Design the sole of a powered ankle brace for small children. It lies under the shoe. Positions are fore and aft from the ankle axis, and sideways from the foot's middle.

- A U-shaped stirrup stands on it, from 31 mm ahead to 23 mm behind. Four M4 countersunk screws come from above at ±20 mm, 22 mm ahead and 14 mm behind.
- A heel lever stands on it, held by two M4 screws from below, 61 and 75 mm behind. It brings up to 730 N, up or down, 68 mm behind the axis.
- A heel cup takes two M3 screws from above at ±12 mm, 31 mm behind.
- A 2 mm rubber tread is glued underneath.
- At toe-off, 420 N acts 90 mm ahead.
- Thin is good: every millimetre lifts the child.
- 120 a year; indoor floors.

The heel lever decides the thickness. Its 730 N acts 54 mm behind the rear stirrup screws, which is 39 N m. There the plate is about 65 mm wide, less two threads. At 6 mm thick that gives 39,400 / (57 × 6² / 6) = 115 MPa, which 7075 carries without ribs. A flat plate can then be cut by water jet, with threads and countersinks made in a jig. A laser would leave fine cracks along the edges of 7075, and this plate is bent at every step.

The outline is 208 mm long. It runs 124 mm forward, past the point of toe-off, and narrows behind the heel to a tail, 22 to 26 mm wide, for the lever. Two slots, 14 mm wide, take weight out of the forefoot. Beside them 420 × 40 / (41 × 6² / 6) gives about 68 MPa, so there is metal to spare.

The stirrup and heel cup screw into threads in the plate, so no nuts stand under the sole. The lever's screws are sunk from below, so the tread lies flat.

The model, in FreeCAD:

```python
"""Foot plate."""

import math
import FreeCAD as App
import Part
from FreeCAD import Vector

CLEAR = {2: 2.4, 2.5: 2.9, 3: 3.4, 4: 4.5, 5: 5.5, 6: 6.6}
SUNK = 2.24  # head of ISO 10642, in diameters
SOLE_T = 6
SOLE_SCREWS, HEEL_SCREWS = [(x, y) for x in (-20, 20) for y in (-22, 14)], [(0, 61), (0, 75)]
HEEL_CUP_SCREWS = [(-12, 31), (12, 31)]


def symmetric(half):
    """The corners of a whole outline, from those of its +x half."""
    return [*half, *[(-p[0], *p[1:]) for p in reversed(half)]]


def outline(*corners):
    """A face through corners (x, y, radius)."""
    turns = []
    for before, corner, after in zip(corners[-1:] + corners[:-1], corners, corners[1:] + corners[:1]):
        at, size = Vector(corner[0], corner[1], 0), corner[2]
        a = (Vector(before[0], before[1], 0) - at).normalize()
        b = (Vector(after[0], after[1], 0) - at).normalize()
        half = a.getAngle(b) / 2
        leg = size / math.tan(half)
        middle = at + (a + b).normalize() * (size / math.sin(half) - size)
        turns.append((at + a * leg, middle, at + b * leg))
    edges = []
    for (start, middle, end), following in zip(turns, turns[1:] + turns[:1]):
        edges.append(Part.Arc(start, middle, end).toShape())
        edges.append(Part.LineSegment(end, following[0]).toShape())
    return Part.Face(Part.Wire(edges))


def slot(x, y1, y2, width):
    """The face of a slot along y, its ends centred on y1 and y2."""
    r = width / 2
    return Part.Face(Part.Wire([
        Part.Arc(Vector(x - r, y1, 0), Vector(x, y1 - r, 0), Vector(x + r, y1, 0)).toShape(),
        Part.LineSegment(Vector(x + r, y1, 0), Vector(x + r, y2, 0)).toShape(),
        Part.Arc(Vector(x + r, y2, 0), Vector(x, y2 + r, 0), Vector(x - r, y2, 0)).toShape(),
        Part.LineSegment(Vector(x - r, y2, 0), Vector(x - r, y1, 0)).toShape(),
    ]))


def holes(points, d, sink=0):
    """Tools for holes up through the sole; sink is the diameter of a 90 degree countersink in its underside."""
    tools = []
    for x, y in points:
        tools.append(Part.makeCylinder(d / 2, SOLE_T, Vector(x, y, 0)))
        if sink:
            tools.append(Part.makeCone(sink / 2, d / 2, (sink - d) / 2, Vector(x, y, 0)))
    return tools


def countersunk(points, d):
    return holes(points, CLEAR[d], sink=SUNK * d + 0.1)


def sole_outline():
    return outline(*symmetric([(30, -124, 27), (35, -75, 60), (32, 44, 20), (13, 58, 10), (11, 84, 8)]))


plate = sole_outline().extrude(Vector(0, 0, SOLE_T))
for x in (13, -13):
    plate = plate.cut(slot(x, -100, -50, 14).extrude(Vector(0, 0, SOLE_T)))
for tool in holes(SOLE_SCREWS, 4) + holes(HEEL_CUP_SCREWS, 3) + countersunk(HEEL_SCREWS, 4):
    plate = plate.cut(tool)

result = plate.removeSplitter()
Part.show(result)
```
